- **Job:** pump oil in a bronze cylinder, and push on a tilted plate through a swivelling shoe.
- **Cylinder:** 20 mm bore. Measured from the middle of the shoe's socket, its mouth is 7.2 mm away at the inner end of the stroke and 32.8 mm at the outer end. Its floor is 67.2 mm away at the inner end.
- **Shoe:** 16 mm spherical socket, tilting 17.5 degrees. Its lip grips 3.5 mm past the middle of the ball, where the opening is 14.4 mm. The shoe needs pressure oil through the ball.
- **Load:** 280 bar, which is 8.8 kN along the axis and 2.8 kN sideways at the socket.
- **Motion:** 25.5 mm stroke at 2,200 rpm, so low mass counts.
- **Number:** 9,000 a year.

The piston slides, swivels and carries 8.8 kN, so it needs a hard skin over a tough core. It is turned from case-hardening steel, carburised, then ground on shank and ball.

The shank is 19.97 mm, for 0.03 mm of play. It ends 66 mm from the ball's middle, 1.2 mm short of the cylinder floor, and about 32 mm stays guided at the outer end.

The 15.97 mm ball continues to 45 degrees below its middle, because the shoe's lip swings that far. Below it the neck is 10 mm, with a 3 mm oilway. Its stress is 123 MPa from thrust and about 256 MPa from the side load on a 9 mm lever, 380 MPa together.

A 14 mm hole, 50 mm deep, takes out 60 g and leaves a 3 mm wall.

The model, in OpenSCAD:

```openscad
// Piston.

$fn = 96;

PLAY = 0.03;
EDGE = 0.5;
BORE_D = 20;
BALL_D = 16;
BALL_NECK = 10;
BALL_FLAT = 7.5;
PISTON_L = 66;
HOLLOW = [14, 50];  // diameter, depth
OILWAY_D = 3;
BALL_R = (BALL_D - PLAY) / 2;
eps = 0.01;

module bore(d, z0, z1) {
    translate([0, 0, z0 - eps])
        cylinder(d = d, h = z1 - z0 + 2 * eps);
}

// A hole up from z = 0, with the drill's point at its end.
module drill(d, depth) {
    rotate_extrude()
        polygon([[0, -eps], [d / 2, -eps], [d / 2, depth], [0, depth + 0.3 * d]]);
}

// (radius, z) from 45 degrees under a ball, through its neck, out to d.
function ball_neck(d) =
    let (under = BALL_R * sqrt(0.5))
    [
        [under, -under],
        [BALL_NECK / 2, BALL_NECK / 2 - 2 * under],
        [BALL_NECK / 2, -9],
        [d / 2, -11]
    ];

// (radius, z) from the ball's flat down to just above its neck.
function ball_arc(steps = 48) =
    let (top = asin(BALL_FLAT / BALL_R))
    [for (i = [0 : steps - 1])
        let (a = top - (top + 45) * i / steps)
        BALL_R * [cos(a), sin(a)]];

module body(d) {
    rotate_extrude()
        polygon(concat(
            [[0, BALL_FLAT]],
            ball_arc(),
            ball_neck(d),
            [
                [d / 2, -PISTON_L + EDGE],
                [d / 2 - EDGE, -PISTON_L],
                [0, -PISTON_L]
            ]
        ));
}

module piston() {
    difference() {
        body(BORE_D - PLAY);
        translate([0, 0, -PISTON_L])
            drill(HOLLOW[0], HOLLOW[1]);
        bore(OILWAY_D, -PISTON_L, BALL_FLAT);
    }
}

piston();
```
